Sixty times a year, a servo motor and a strain wave reducer must be joined on one axis in the fixed aluminium base of a robot arm. Heights count upward from the base's seat, which surrounds an 88 mm bore and lies in a 126 mm recess. The motor comes from below: its corners fit an 80 mm circle, its spigot is 50 × 3 mm, it has four M4 screws on a 70 mm circle, and its 30 mm shaft, which has its own seal, must end at 36 mm. The reducer's 110 mm ring sits at 17 mm, centred by its 63 mm bore, and twelve M4 screws on a 102 mm circle run through it into the base. A 26 mm hub turns on the shaft, from 20 mm up. Peak torque is 127 N m, and the reducer's grease must not reach the motor.

Three registers must share one axis, so the piece is turned. C45 expands like the reducer's steel ring, and its weight doesn't matter in a fixed base.

The shaft's end sets the motor's face at 36 − 30 = 6 mm. The motor therefore sinks into an 82 mm recess, which clears its corners and leaves a 3 mm skirt to centre the flange in the 88 mm bore. On top, a boss 2 mm high centres the reducer. A 30 mm hole passes the shaft, and the hub turns freely 1 mm above the boss.

A step round the spigot's bore, 1.2 mm deep, takes an O-ring against the grease; along the shaft, the motor's own seal stops it.

The twelve long screws clamp reducer, flange and base together. At 3 kN each and a friction of 0.15 they hold 12 × 3,000 × 0.15 × 0.051 = 275 N m, twice the peak. The motor's four threads are blind, 9 mm deep.

The model, in CadQuery:

```python
"""J1 flange."""

import math
import cadquery as cq

LEAD_IN = 0.5
CLEAR = {3: 3.4, 4: 4.5, 5: 5.5, 6: 6.6, 8: 9, 10: 11}
TAPPED = {3: 9, 4: 12, 6: 17, 8: 22}  # depth of a blind tapped hole
J1_SERVO = dict(spigot=50, spigot_h=3, pcd=70, screws=4)  # the usual 60 mm servo flange
J1_REDUCER = dict(bore=63, ring_pcd=102)  # hat-type strain wave unit, size 25
RING_SCREWS = 12
SEAL_DEPTH, SEAL_W = 1.2, 2.1  # of an O-ring's groove: a fifth of the cord is squeezed
GENERATOR_HUB = 26


def polar(radius, angle):
    return radius * math.cos(math.radians(angle)), radius * math.sin(math.radians(angle))


def bolt_circle(count, pcd, start=0):
    return [polar(pcd / 2, start + 360 * k / count) for k in range(count)]


def motor_screws(servo):
    return bolt_circle(servo["screws"], servo["pcd"], 45)


def ring_screws(reducer):
    return bolt_circle(RING_SCREWS, reducer["ring_pcd"], 180 / RING_SCREWS)


BASE_BORE = 88
J1_FLANGE_D, J1_FLANGE_T = 124, 17
J1_PILOT_L, J1_MOTOR_RECESS, J1_MOTOR_SUNK, J1_REDUCER_PILOT = 4, 82, 6, 2


def post(d, z0, z1, at=((0, 0),)):
    return cq.Workplane("XY", origin=(0, 0, min(z0, z1))).pushPoints(at).circle(d / 2).extrude(abs(z1 - z0))


def motor_seat(face, way):
    """From the shaft's hole out to the motor's face: the spigot's bore, and the step for its O-ring."""
    spigot, step, floor = J1_SERVO["spigot"] / 2 + 0.01, J1_SERVO["spigot"] / 2 + SEAL_W, face + way * (J1_SERVO["spigot_h"] + 0.5)
    return [(GENERATOR_HUB / 2 + 2, floor), (spigot, floor), (spigot, face + way * (SEAL_DEPTH + 0.3)), (spigot + 0.3, face + way * SEAL_DEPTH), (step, face + way * SEAL_DEPTH), (step, face)]


def j1_flange_outline():
    c, pilot, boss = LEAD_IN, BASE_BORE / 2 - 0.02, J1_REDUCER["bore"] / 2 - 0.02
    top = J1_FLANGE_T
    return [*motor_seat(J1_MOTOR_SUNK, 1), (J1_MOTOR_RECESS / 2, J1_MOTOR_SUNK), (J1_MOTOR_RECESS / 2, -J1_PILOT_L), (pilot - c, -J1_PILOT_L), (pilot, c - J1_PILOT_L), (pilot, 0),
            (J1_FLANGE_D / 2 - 2, 0), (J1_FLANGE_D / 2, 2), (J1_FLANGE_D / 2, top - 1), (J1_FLANGE_D / 2 - 1, top), (boss, top),
            (boss, top + J1_REDUCER_PILOT - c), (boss - c, top + J1_REDUCER_PILOT), (GENERATOR_HUB / 2 + 2, top + J1_REDUCER_PILOT)]


flange = (
    cq.Workplane("XZ")
    .polyline(j1_flange_outline())
    .close()
    .revolve(360, (0, 0, 0), (0, 1, 0))
    .cut(post(CLEAR[4], 0, J1_FLANGE_T, ring_screws(J1_REDUCER)))
    .cut(post(4, J1_MOTOR_SUNK, J1_MOTOR_SUNK + TAPPED[3], motor_screws(J1_SERVO)))
)

result = flange
```
